- Links two drives in a humanoid's right shoulder: the first swings the arm forward, the second lifts it sideways.
- Datum: centre of the first drive's output face; x outward, y forward, z up.
- First output: 36 mm in diameter, six M4 threads on a 27 mm circle, and a 3 mm dowel on it, 150° from the top toward the back.
- Second drive: axis along y, at x 50, z 0. Its 74 mm flange faces backward at y -24, with a 60 mm pilot, six M3 threads on a 67 mm circle and a 3 mm dowel at the top of that circle. Its 63 mm body runs forward from there.
- The arm turns on the second drive's output, at y -36.
- Either drive can give 54 N m at its peak.
- 30 a year.

Two axes at right angles, close together, lead to an L: a hub on the first output and a ring round the second drive. I mill it from one block of 7075. The outer faces are cut while the block is whole, then the inside is cleared.

The hub is 8.5 mm thick over the output, with a 1.5 mm rim that centres it. Its M4 heads are sunk flush. They are tightened before the second drive goes in, because that drive then covers them.

The ring is 6 mm thick at the screws, with a lip 5 mm high round the flange. The flange clears the hub by 4.5 mm.

The second drive's peak twists the hub plate where it meets the ring. That section is 10 × 44 mm: 54,000 / (0.29 × 44 × 10²) = 42 MPa.

The first drive's peak twists the ring harder, beside the hub. Under the flange the ring is 6 mm thick and at least 49 mm wide. Without the lip's help that gives 54,000 / (0.31 × 49 × 6²) = 99 MPa. 7075-T6 yields in shear at about 290 MPa, so both sections hold.

CAD program (CadQuery, mm):

```python
"""Right shoulder bracket."""

import math
import cadquery as cq

SHOULDER_OUT = 162
ARM_X, ARM_ROLL_BACK = 212, 36  # shoulder roll axis; its output face behind the pitch axis
METRIC = {3: (0.5, 3.4, 5.5, 6.2, 2.5), 4: (0.7, 4.5, 7, 7.6, 3)}
PILOT, PLAY = 1.5, 0.1  # depth of a link's pilot on a drive, play of a pilot
SLIP = 0.03

# the small drive
OD = 60  # ring gear and motor housing
OUT_D = 36  # output flange: the crossed roller bearing's inner ring
OUT_L = 15
OUT = (4, 27, 6)  # screw circles are (thread, circle, count)
DOWEL_D = 3
FLANGE_D = 74
FLANGE_T = 6  # the flange, and the link's ring in front of it
MOUNT = (3, 67, 6)
PIN_D = 3  # the flange's dowel
FACE = OUT_L - 3  # the flange's face, which a link bears on
FRONT = FACE - FLANGE_T  # the front of that link's ring

HUB_T = 8.5  # a link's thickness on a drive's output
SMALL_RING_D = 75
ARM_HUB_R = 22
PITCH_DOWEL = 240  # angle of the pitch output's dowel, from y toward z


def on_output(body):
    """Pilot, dowel hole and screw holes of a link on the pitch drive's output."""
    thread, circle, count = OUT
    a = math.radians(PITCH_DOWEL)
    pilot = cq.Workplane("YZ", origin=(-PILOT, 0, 0)).circle((OUT_D + PLAY) / 2).extrude(PILOT)
    dowel = (
        cq.Workplane("YZ")
        .moveTo(circle / 2 * math.cos(a), circle / 2 * math.sin(a))
        .circle((DOWEL_D + SLIP) / 2)
        .extrude(HUB_T)
    )
    screws = (
        cq.Workplane("YZ")
        .polarArray(circle / 2, 30, 360, count)
        .circle(METRIC[thread][1] / 2)
        .extrude(HUB_T)
    )
    # the heads are sunk flush
    sunk = thread + 0.5
    heads = (
        cq.Workplane("YZ", origin=(HUB_T - sunk, 0, 0))
        .polarArray(circle / 2, 30, 360, count)
        .circle(METRIC[thread][3] / 2)
        .extrude(sunk)
    )
    return body.cut(pilot).cut(dowel).cut(screws).cut(heads)


def on_flange(body, x, back):
    """Pilot, dowel hole and screw holes of the link that carries the roll drive."""
    thread, circle, count = MOUNT
    plane = cq.Workplane("XZ", origin=(x, back, 0))
    pilot = plane.circle((OD + PLAY) / 2).extrude(-FLANGE_T)
    dowel = plane.moveTo(0, circle / 2).circle((PIN_D + SLIP) / 2).extrude(-FLANGE_T)
    screws = (
        plane.polarArray(circle / 2, 0, 360, count)
        .circle(METRIC[thread][1] / 2)
        .extrude(-FLANGE_T)
    )
    return body.cut(pilot).cut(dowel).cut(screws)


def make_right_shoulder_bracket():
    """From the shoulder pitch output to the ring that carries the roll drive."""
    x, outside = ARM_X - SHOULDER_OUT, HUB_T
    back, seat = FRONT - ARM_ROLL_BACK, FACE - ARM_ROLL_BACK

    hub = (
        cq.Workplane("YZ", origin=(-PILOT, 0, 0))
        .moveTo(back, -ARM_HUB_R)
        .lineTo(0, -ARM_HUB_R)
        .threePointArc((ARM_HUB_R, 0), (0, ARM_HUB_R))
        .lineTo(back, ARM_HUB_R)
        .close()
        .extrude(outside + PILOT)
    )

    # the ring's sides run from the hub's corners, tangent to its rim
    r = SMALL_RING_D / 2 + 2
    angle = math.atan2(ARM_HUB_R, outside - x) - math.acos(r / math.hypot(outside - x, ARM_HUB_R))
    u, v = x + r * math.cos(angle), r * math.sin(angle)
    ring = (
        cq.Workplane("XZ", origin=(0, back, 0))
        .moveTo(outside, -ARM_HUB_R)
        .lineTo(u, -v)
        .threePointArc((x + r, 0), (u, v))
        .lineTo(outside, ARM_HUB_R)
        .close()
        .extrude(-(seat + 5 - back))
    )
    recess = cq.Workplane("XZ", origin=(x, seat, 0)).circle((FLANGE_D + 0.6) / 2).extrude(-5)

    bracket = hub.union(ring).cut(recess)
    return on_flange(on_output(bracket), x, back)


result = make_right_shoulder_bracket()
```
